- This is the wearing thread of a prosthetic wrist. A hook's stainless 1/2-20 UNF stud turns in it by hand, many times a day.
- All depths count from the wrist's face.
- Aluminium body: recess 34.4 mm wide and 3.5 deep, then a 19 mm bore to 22 deep. In the recess floor are three M3 threads on a 25.5 mm circle, at 60, 180 and 300 degrees from the brake.
- The hook's shoulder may come level with the face. Its stud reaches 20 deep.
- Brake: a nylon shoe presses on the stud's thread from the side, 14 deep. Its neck is 9 mm along the stud by 7 mm, with 2 mm corners; its 10 mm round head starts 8 mm from the axis. It must not turn, may wear by 0.5 mm, and must stay put when the hook is out.
- Loads: 630 N from the shoe, 220 N of pull, 100 N across the hook 115 mm out.
- A clinic must be able to change it with a hand key. Dust, sweat. 200 a year.

Stainless turning in stainless would gall, and aluminium would wear, so this is phosphor bronze, turned from bar.

The body is 18.96 mm in the 19 mm bore, and 17.5 mm long. With the flange that makes 20 mm of thread, so the whole threaded stud is held against side load. A 34 mm flange, 2.5 mm thick, sits in the recess and stays 1 mm below the face, so from there the hook can screw in by another three quarters of a turn before its shoulder meets the flange. Three countersunk M3 screws hold it from the front. Pull puts 220 / 3 = 73 N on each. Once the shoe is drawn out sideways, the insert comes out without disturbing the wrist's body.

The shoe works through an oblong window, 9.2 × 7.2 mm, which leaves 0.1 mm all round and stops it turning. Round the window a 10.5 mm counterbore leaves a ledge 7.5 mm from the axis. The shoe's head lands there after 0.5 mm of travel, so it can't fall in when the hook is out.

The window is milled first. A key in the jaws then enters it while the thread is tapped. The tap is fed in step with the spindle, from the same angle and depth each time, so that the shoe's thread and this one meet the stud in step.

CAD program (CadQuery, mm):

```python
"""Thread insert. Its thread is timed to the window, so that the shoe's thread meets the stud's within the neck's play."""

import math

import cadquery as cq

STUD_D = 12.7
INSERT_D, INSERT_L, INSERT_PLAY, FLANGE_D, FLANGE_T = 19, 20, 0.04, 34, 2.5
HOOK_GAP = 1  # the hook's base stays clear of the insert, wherever the threads start
RECESS_DEPTH = HOOK_GAP + FLANGE_T
INSERT_HOLE = 3.4
INSERT_CSK = 6.9
INSERT_PCD = 25.5
INSERT_WAYS = (60, 180, 300)
SHOE_AT = 14
NECK_L, NECK_W, NECK_R, NECK_PLAY, LEDGE_D, LEDGE_AT = 9, 7, 2, 0.2, 10.5, 7.5


def polar(radius, degrees):
    return radius * math.cos(math.radians(degrees)), radius * math.sin(math.radians(degrees))


def turned(profile):
    """A body of revolution about Z from corners of radius, z."""
    return cq.Workplane("XZ").polyline(profile).close().revolve(360, (0, 0, 0), (0, 1, 0))


INSERT_SCREWS = [polar(INSERT_PCD / 2, angle) for angle in INSERT_WAYS]
INSERT_R, INSERT_END = (INSERT_D - INSERT_PLAY) / 2, -HOOK_GAP - INSERT_L
INSERT_PROFILE = [(INSERT_R - 0.5, INSERT_END), (INSERT_R, INSERT_END + 0.5), (INSERT_R, -RECESS_DEPTH),
                  (FLANGE_D / 2, -RECESS_DEPTH), (FLANGE_D / 2, -HOOK_GAP)]
INSERT_LEAD = [(STUD_D / 2 + 0.4, -HOOK_GAP), (STUD_D / 2, -HOOK_GAP - 0.4)]


def shoe_neck(length, play=0):
    return (
        cq.Workplane("YZ", origin=(0, 0, -SHOE_AT))
        .rect(NECK_W + play, NECK_L + play)
        .extrude(length)
        .edges("|X")
        .fillet(NECK_R + play / 2)
    )


bush, window = turned([(STUD_D / 2, INSERT_END), *INSERT_PROFILE, *INSERT_LEAD]), shoe_neck(INSERT_D, NECK_PLAY)
ledge = cq.Workplane("YZ", origin=(LEDGE_AT, 0, -SHOE_AT)).circle(LEDGE_D / 2).extrude(INSERT_D)

result = (
    bush.copyWorkplane(cq.Workplane("XY", origin=(0, 0, -HOOK_GAP)))
    .pushPoints(INSERT_SCREWS)
    .cskHole(INSERT_HOLE, INSERT_CSK, 90, FLANGE_T + 1)
    .cut(window)
    .cut(ledge)
)
```
